- Right half of one switch pole's housing, at 400 V. It bears the rotor, holds the contacts and keeps arc gas from the operator in front.
- Datum: rotor axis at the parting plane; x rearward, y up. Room beside the left half: 17.5 mm wide, 102 high, x −41 to 34.3.
- Rotor: journal Ø21.7, drum Ø26.
- Terminals, top and bottom: 5 thick, 20 wide, with 26 wide shoulders 32 to 47.5 from the axis.
- Tie rods in Ø6 sleeves at (±28, ±44), 400 N each.
- Rubber buffers Ø12 at (10.4, 16.6) and (19.6, 0.7).
- Arc-chute cheeks, 15 x 16 x 1, 31.5 from the axis at 121° and 301°.
- Left half: rebate 1.1 wide, 1.6 deep round its inner edge.
- Next pole's pegs: Ø5 x 1.8 at (12, 30) and (−12, −30).
- Front: window pane 24 x 34 x 1, and a snap-on cover.
- 4,800 a year.

So many seats in one insulating wall call for a moulding, and 4,800 a year carry the mould. PA6-GF30 V0 is stiff under the tie rods and doesn't go on burning after an arc.

- **Parting:** it runs through the terminals, so they are laid in and trapped. Their shoulders bear on the 2.5 mm end walls, and no screw is needed.
- **Gas:** a lip 1 mm thick and 1.5 mm high enters the left half's rebate. The pane stands in a slot, so gas leaves mainly through three slots of 2.5 x 6 mm behind the lower terminal.
- **Pegs:** their holes are 2 mm deep in a 2.5 mm wall, so pads inside add 1.5 mm.
- **Buffers:** their sockets open toward the blades, but near the side wall they close round the cord, except for a 7 mm gap toward the rotor.
- **Draft:** deep walls lean 0.6°. Rims round terminals, vents and window lean 3°, because core and cavity shut against each other there.

The part in FreeCAD (millimetres):

```python
"""Right shell."""

import math

import FreeCAD as App
import Part
from FreeCAD import Vector

DRAFT = 0.6  # degrees, on the mouldings' deep walls
SHUT_OFF = 3  # degrees, on the faces round a window, where core and cavity meet
PANE_T = 1
SWITCH_H = 100
POLE_W, POLE_D, POLE_WALL, COVER_D = 35, 68, 2.5, 7
TIE_U = 28
TIE_V = 44
TIE_BOSS = 5.7
SLEEVE_D = 6
COVER_FACE = COVER_D - 0.3  # a pole's cover stands clear of the deck in front of it
PANE = (24, 34)
BAR_W = 20
BAR_T = 5
TERMINAL_ROOT = 32
SHOULDER_W = 26
BLADE_W = 13
THROW = 44
ROTOR_OPEN = 52
ROTOR_D = 26
ROTOR_JOURNAL = 21.7
BUFFER_D, BUFFER_AT, BUFFER_WALL, BUFFER_MOUTH = 12, 15, 2, 8.5  # a rubber cord takes a pole's 0.2 J in a fifth of its thickness
PANE_FRAME, VENTS, VENT = 3.2, (10.5, 15, 19.5), (2.5, 12)  # the vents lie behind the lower terminal
SHELL_LIP, SHELL_PEG, SHELL_PEGS = (1, 1.5), (5, 1.8), [(12, 30), (-12, -30)]
CHUTE_ANGLE = 31
CHUTE_R = 31.5
CHEEK = (15, 16)

ORIGIN, Z = Vector(0, 0, 0), Vector(0, 0, 1)


def corners(width, height):
    return [(i * width / 2, j * height / 2) for i in (-1, 1) for j in (-1, 1)]


def inset(size, wall):
    return size[0] - 2 * wall, size[1] - 2 * wall


def blocks(width, height, start, end, at=((0, 0),), taper=0):
    """Blocks centred on points, from one height to another; taper narrows them on the way."""
    depth = abs(end - start)
    lean = depth * math.tan(math.radians(taper))
    u, v = width / 2, height / 2
    upright = App.Rotation(Vector(1, 0, 0), 90 if end > start else -90)
    shapes = []
    for x, y in at:
        block = Part.makeWedge(-u, 0, -v, lean - v, lean - u, u, depth, v, v - lean, u - lean)
        block.Placement = App.Placement(Vector(x, y, start), upright)
        shapes.append(block)
    return shapes


def cones(diameter, start, end, at=((0, 0),)):
    """Drafted round posts, which narrow from one height to another; their seams face the origin."""
    depth = abs(end - start)
    wide = diameter / 2
    narrow = wide - depth * math.tan(math.radians(DRAFT))
    low, high = (wide, narrow) if end > start else (narrow, wide)
    shapes = []
    for x, y in at:
        base = Vector(x, y, min(start, end))
        cone = Part.makeCone(low, high, depth, base)
        cone.rotate(base, Z, math.degrees(math.atan2(-y, -x)))
        shapes.append(cone)
    return shapes


def cylinders(diameter, start, end, at=((0, 0),)):
    return [Part.makeCylinder(diameter / 2, abs(end - start), Vector(x, y, min(start, end))) for x, y in at]


POLE_ROOM = POLE_W / 2 - POLE_WALL
SHELL_NOTCHES = corners(20, SWITCH_H)  # terminal shrouds clip into them
CHUTES = [90 + CHUTE_ANGLE + turn for turn in (0, 180)]
BUFFER_U = (BLADE_W + BUFFER_D) / 2 + 0.1
BUFFERS = [(ROTOR_OPEN - THROW, BUFFER_AT), (ROTOR_OPEN, -BUFFER_AT)]  # shut and open


def chamber(grown=0):
    """The inside of a pole's wall, which passes within the tie rods' bosses."""
    width, height = (size + 2 * grown for size in inset((POLE_D, SWITCH_H), POLE_WALL))
    boss = TIE_BOSS - grown
    lean = POLE_ROOM * math.tan(math.radians(DRAFT))
    tie = Vector(TIE_U, TIE_V, 0)

    # a boss is a quarter of a cone between two flanks that run out through the walls
    quarter = Part.makeCone(boss, boss + lean, POLE_ROOM, tie, Z, 90)
    quarter.rotate(tie, Z, 180)
    profile = [(-boss, 0), (-boss - lean, POLE_ROOM), (10, POLE_ROOM), (10, 0), (-boss, 0)]
    flank = Part.Face(Part.makePolygon([tie + Vector(0, v, z) for v, z in profile])).extrude(Vector(10, 0, 0))
    post = quarter.fuse([flank, flank.mirror(tie, Vector(1, -1, 0))]).removeSplitter()

    posts = [post, post.mirror(ORIGIN, Vector(1, 0, 0))]
    posts += [p.mirror(ORIGIN, Vector(0, 1, 0)) for p in posts]
    return blocks(width, height, 0, POLE_ROOM, taper=DRAFT)[0].cut(posts).Solids[0]


def shell_seam():
    """The band round the inner edge of a pole's wall in which its halves overlap."""
    inner, outer = (
        next(f for f in room.Faces if f.CenterOfMass.z < 0.01).extrude(Vector(0, 0, -SHELL_LIP[1]))
        for room in (chamber(), chamber(SHELL_LIP[0]))
    )
    return outer.cut(inner)


def shell_rims():
    """The leaning rims round a half shell's terminals, vents and window."""
    top = SWITCH_H / 2
    return (
        blocks(BAR_T + 6, 2, 0, SHOULDER_W / 2, [(0, -top), (0, top)], SHUT_OFF)
        + blocks(VENTS[2] - VENTS[0] + VENT[0] + 4, 2, 0, VENT[1] / 2 + 2, [(VENTS[1], -top)], SHUT_OFF)
        + blocks(PANE_FRAME + 1, PANE[1] + 5, 0, PANE[0] / 2 + 2, [((1 - POLE_D - PANE_FRAME) / 2, 0)], SHUT_OFF)
    )


def gaps(slit, upper_vent, vent, window, taper=0):
    """The openings for terminals, vents and window, each from the parting to its own height."""
    return (
        blocks(BAR_T + 0.3, 8, 0, slit, [(0, -top), (0, top)], taper)
        + blocks(6, 8, 0, upper_vent, [(-17, top)])
        + blocks(VENT[0], 8, 0, vent, [(u, -top) for u in VENTS], taper)
        + blocks(8, PANE[1] - 6, 0, window, [(front, 0)], taper)
    )


top, front, side, lip = SWITCH_H / 2, -POLE_D / 2, POLE_W / 2, SHELL_LIP[1]
inner_v = top - POLE_WALL

shell = blocks(POLE_D, SWITCH_H, 0, side, taper=DRAFT)[0]
room = chamber()
room = room.makeFillet(0.7, [e for e in room.Edges if e.CenterOfMass.z > POLE_ROOM - 0.01])
shell = shell.cut(room)
shell = shell.cut(cones(SLEEVE_D + 0.6, 0, side, corners(2 * TIE_U, 2 * TIE_V)))
shell = shell.cut(cylinders(ROTOR_JOURNAL + 0.3, POLE_ROOM, POLE_W))

shell = shell.fuse(shell_seam())
shell = shell.cut(gaps(-lip, -lip, -lip, -lip))
shell = shell.fuse(cylinders(SHELL_PEG[0] + 3, POLE_ROOM, POLE_ROOM - 1.5, SHELL_PEGS))
shell = shell.cut(cylinders(SHELL_PEG[0] + 0.1, side, side - SHELL_PEG[1] - 0.2, SHELL_PEGS))

for s in (-1, 1):
    seat = inner_v - TERMINAL_ROOT
    shell = shell.fuse(blocks(BAR_T + 4.4, seat + 3, POLE_ROOM, 8, [(0, s * (inner_v - seat / 2 - 0.6))], DRAFT))  # the terminal's seat
    shell = shell.cut(blocks(BAR_T + 0.3, seat + 0.3, 0, SHOULDER_W / 2 + 0.1, [(0, s * (inner_v - seat / 2))], DRAFT))
    hook = [(0.5, 0), (-COVER_FACE, 0), (-COVER_FACE, 0.8), (1.4 - COVER_D, 1.5), (1.4 - COVER_D, 1), (0.5, 1), (0.5, 0)]
    hook = Part.makePolygon([Vector(front + u, s * (top - v), 0) for u, v in hook])
    shell = shell.fuse(Part.Face(hook).extrude(Vector(0, 0, 2.5)))

shell = shell.fuse(shell_rims())
shell = shell.cut(gaps(BAR_W / 2 + 0.1, 1, VENT[1] / 2, PANE[0] / 2 - 3, DRAFT))
shell = shell.cut(blocks(2.5, 1.6, 0, 1, [(front + 2.5, top)]))  # a screwdriver goes in here to lift the cover's hook
shell = shell.cut(blocks(5, 2, side, side - 3, SHELL_NOTCHES))
shell = shell.cut(blocks(PANE_T + 0.3, PANE[1] + 0.4, 0, PANE[0] / 2 + 0.1, [(front - PANE_T / 2, 0)], DRAFT))

for chute in CHUTES:  # pockets for the arc chutes
    frame = blocks(CHEEK[0] + 3, CHEEK[1] + 3, POLE_ROOM - 1, POLE_ROOM, [(CHUTE_R, 0)])[0]
    cheek = blocks(CHEEK[0] + 0.2, CHEEK[1] + 0.2, POLE_ROOM - 1, POLE_ROOM, [(CHUTE_R, 0)])[0]
    shell = shell.fuse(frame.rotated(ORIGIN, Z, chute))
    shell = shell.cut(cheek.rotated(ORIGIN, Z, chute))

# the buffers' sockets, open toward blades and rotor
for lean, v in BUFFERS:
    socket = cones(BUFFER_D + 2 * BUFFER_WALL, POLE_ROOM, BAR_T / 2 + 0.5, [(BUFFER_U, v)])[0]
    mouth = blocks(BUFFER_D, 1.5 * BUFFER_D, 0, BUFFER_MOUTH, [(BUFFER_U - BUFFER_D / 2, v)], DRAFT)[0]
    bore = cones(BUFFER_D + 0.35, 0, POLE_ROOM, [(BUFFER_U, v)])[0]
    shell = shell.fuse(socket.rotated(ORIGIN, Z, lean))
    shell = shell.cut(mouth.rotated(ORIGIN, Z, lean))
    shell = shell.cut(bore.rotated(ORIGIN, Z, lean))
shell = shell.cut(cones(ROTOR_D + 4, 0, POLE_ROOM))

result = shell.removeSplitter()
Part.show(result)
```
